Design the jaw plate of a tow tractor's hitch. Three equal jaws, one above the other at 90 mm pitch, make two slots for dolly drawbars; one vertical pin passes through all three.

Requirements:
- Fixed to an upright steel plate 320 mm wide and 20 mm thick. Its rear face is the datum.
- Pin: 30 mm across, its axis 90 mm behind the datum, lifted out and dropped in by hand.
- Drawbar eyes are up to 50 mm thick and need at least 65 mm of free height between jaws.
- Pull: 20 kN, straight back or to the side in a bend. An eye can lie close to one jaw, so let one jaw bear it all.
- A drawbar may also rest on a jaw with 50 kg.
- Outdoors, with daily knocks and wear.
- 180 a year.

The jaw is a flat profile, so it is laser-cut from 20 mm S355 and needs no machining. At 90 mm pitch that thickness leaves a 70 mm slot.

The hole is 31 mm, so a hand-held pin drops through three welded plates that are never quite in line. With all 20 kN on one jaw, the pin presses with 20,000 / (30 × 20) = 33 MPa, low enough for slow wear. Behind the hole 39.5 mm of steel remains; tearing out would shear two such strips, at 13 MPa.

A side pull bends the jaw at its root with 20 kN × 90 mm = 1.8 kN m. The root is 190 mm wide, which keeps this to 15 MPa and gives a long weld. From there the sides taper to a nose with 45 mm corner radii, which has no sharp corner to catch a drawbar or a shin. Square, as the laser leaves them, the upper and lower edges could still cut a shin or a hand. Before welding, they are ground to a 2 mm radius along the sides and nose, and the hole is deburred; the root stays square for its weld.

CAD program (build123d, mm):

```python
"""Hitch jaw. The origin lies on the pin's axis, at the jaw's underside; y points to the rear, so the brief's datum is at y = -90."""

import math
from build123d import *

CUT = Mode.SUBTRACT


def sin(degrees):
    return math.sin(math.radians(degrees))


def tan(degrees):
    return math.tan(math.radians(degrees))


JAW_T = 20
HITCH_PIN_D = 30
HITCH_REACH = 90
EDGE_R = 2      # ground along the sides and nose, for shins and hands


def course(points, radii, closed=False):
    """Straight lines through the points, with rounded corners."""
    points, marks, edges = [Vector(p) for p in points], [], []
    for k, (p, r) in enumerate(zip(points, radii)):
        if r and (closed or 0 < k < len(points) - 1):
            a, b = (points[k - 1] - p).normalized(), (points[(k + 1) % len(points)] - p).normalized()
            half = a.get_angle(b) / 2
            marks.append((p + a * (r / tan(half)), p + (a + b).normalized() * (r / sin(half) - r), p + b * (r / tan(half))))
        else:
            marks.append((p, None, p))
    for k, (start, middle, end) in enumerate(marks):
        following = marks[(k + 1) % len(marks)][0]
        if middle is not None:
            edges.append(Edge.make_three_point_arc(start, middle, end))
        if (closed or k < len(marks) - 1) and (following - end).length > 1e-6:
            edges.append(Edge.make_line(end, following))
    return Wire(edges)


def anticlockwise(corners):
    return sum(a[0] * b[1] - a[1] * b[0] for a, b in zip(corners, [*corners[1:], corners[0]])) > 0


def outline(*corners):
    """A face through corners (u, v) or (u, v, radius)."""
    corners = corners if anticlockwise(corners) else corners[::-1]
    return Face(course([c[:2] for c in corners], [c[2] if len(c) > 2 else 0 for c in corners], closed=True))


def symmetric(*corners):
    """A face from the corners of its +u half."""
    return outline(*corners, *[(-c[0], *c[1:]) for c in corners[::-1]])


def holes(d, centres):
    """Round holes in the open sketch."""
    with Locations(*[tuple(c)[:2] for c in centres]):
        Circle(d / 2, mode=CUT)


with BuildPart() as part:
    with BuildSketch():
        add(symmetric((95, -HITCH_REACH), (95, -HITCH_REACH + 20, 20), (40, 55, 45)))
        holes(HITCH_PIN_D + 1, [(0, 0)])
    extrude(amount=JAW_T)
    rims = [edge for side in part.faces().filter_by(Axis.Z) for edge in side.outer_wire().edges()]
    fillet([edge for edge in rims if (edge @ 0.5).Y > 1 - HITCH_REACH], EDGE_R)      # the root stays square for its weld

result = part.part
```
